This is the front end of a toy drone's slide-in battery, the end that children push blindly into the bay. It closes a sleeve of 22.6 x 9.5 mm with 4 mm corners and a 1.0 mm wall, and carries a protection board of 18 x 7.2 x 0.8 mm with parts up to 1.5 mm high on its inner side and four terminals on its outer side, each 1.6 x 4 mm and 1.2 mm high, at a pitch of 2.75 mm. The terminals must reach the bay's spring contacts, an insulating plate 20.2 mm wide in front of the soft cell must be kept off the board's parts, and stops at 10.1 mm either side of the centre catch the pack if it's shoved; 300,000 a year.

The board sits on a web 1.1 mm thick, and the terminals pass through four windows of 1.7 x 4.1 mm. Being 1.2 mm high, they stand 0.1 mm out of the face, so nothing keeps the springs from them.

Board and parts end 1.1 + 0.8 + 1.5 = 3.4 mm behind the face. Two posts beside the board, 2.8 mm wide, rise 0.2 mm higher, to 3.6 mm behind the face, and carry the insulating plate. Posts of 3.4 mm would leave no gap over the tallest parts: a board 0.08 mm over its thickness, the usual 10 %, would already lift the plate off the posts and rest the cell on the components. At 3.6 mm such a board still leaves 0.12 mm. The foam pad behind the cell, 1.5 mm thick, takes up the difference: it is squeezed to 0.8 mm instead of 1.0 mm. The same posts, with short spigots at their feet, locate the cap in the sleeve with 0.04 mm a side.

The front edge is chamfered 0.5 mm over a length of 0.87 mm, so a pack offered askew slides into line. The face outside the terminals stays solid where the bay's stops meet it. ABS, moulded with a plain parting behind the chamfer, needs no slides and suits ultrasonic welding to an ABS sleeve. On a flat rim nothing would start the melt, and the weld couldn't be relied on to keep the cell shut in. So the rim has a pointed bead all round, 0.3 mm high and 0.35 mm wide at its foot, over the middle of the sleeve's wall.

The part in build123d (millimetres):

```python
"""Pack contact cap. Its two posts, beside the protection board, locate it in the sleeve and carry the cell's shield above the board's parts."""

import math
from build123d import *

PLAY = 0.1
PACK_W = 22.6
PACK_T = 9.5
PACK_R = 4
PACK_CAP = 1.5
PACK_FACE = 1.1
PACK_SPIGOT = 0.9
PACK_WALL = 1.0
PACK_NOSE = 0.5
PACK_SEAM = 0.15
BEAD_W, BEAD_H, BEAD_TIP = 0.35, 0.3, 0.05
SHIELD_AT = 3.6  # 0.2 above the board's tallest parts
SHIELD_POST = 2.8
TERMINAL_W = 1.6
TERMINAL_H = 4
TERMINAL_R = 0.5
TERMINAL_PITCH = 2.75
TERMINAL_XS = [(k - 1.5) * TERMINAL_PITCH for k in range(4)]
DIMPLE_D, DIMPLE_X, FIELD_W, FIELD_H = 3, 8, 11.2, 5
GUARD_W = 18
ON_FLOOR = (Align.CENTER, Align.CENTER, Align.MIN)


def tan(angle):
    return math.tan(math.radians(angle))


def level(z):
    return Plane.XY.offset(z)


def pack_section(inset=0.0):
    with BuildSketch() as section:
        RectangleRounded(PACK_W - 2 * inset, PACK_T - 2 * inset, PACK_R - inset)
    return section.sketch


with BuildPart() as cap:
    extrude(pack_section(), PACK_CAP)
    face = cap.faces().sort_by(Axis.Z)[0]
    chamfer(face.edges(), PACK_NOSE, PACK_NOSE / tan(30), reference=face)
    chamfer(cap.faces().sort_by(Axis.Z)[-1].edges(), PACK_SEAM)
    extrude(level(PACK_CAP) * pack_section(PACK_WALL + 0.04), PACK_SPIGOT)
    with BuildSketch(level(PACK_CAP)):
        add(pack_section(PACK_WALL + 0.04))
        Rectangle(PACK_W, SHIELD_POST, mode=Mode.INTERSECT)
    extrude(amount=SHIELD_AT - PACK_CAP)
    with BuildSketch(level(PACK_FACE)):  # seat of the protection board
        Rectangle(GUARD_W + 2 * PLAY, PACK_T)
        add(pack_section(PACK_WALL + 0.04), mode=Mode.INTERSECT)
    extrude(amount=SHIELD_AT, mode=Mode.SUBTRACT)
    with BuildPart() as bead:  # starts the weld, over the middle of the sleeve's wall; its root lies inside the rim
        extrude(level(PACK_FACE) * pack_section((PACK_WALL - BEAD_W) / 2), PACK_CAP + BEAD_H - PACK_FACE)
        extrude(level(PACK_FACE) * pack_section((PACK_WALL + BEAD_W) / 2), PACK_CAP + BEAD_H - PACK_FACE, mode=Mode.SUBTRACT)
        tip = bead.faces().sort_by(Axis.Z)[-1]
        chamfer(tip.edges(), (BEAD_W - BEAD_TIP) / 2, BEAD_H, reference=tip)
    with Locations(*[(x, 0) for x in TERMINAL_XS]):
        Box(TERMINAL_W + PLAY, TERMINAL_H + PLAY, PACK_FACE, align=ON_FLOOR, mode=Mode.SUBTRACT)
    with BuildSketch():
        RectangleRounded(FIELD_W, FIELD_H, TERMINAL_R)
        with GridLocations(2 * DIMPLE_X, 0, 2, 1):
            Circle(DIMPLE_D / 2)
    extrude(amount=0.1, mode=Mode.SUBTRACT)

result = cap.part
```
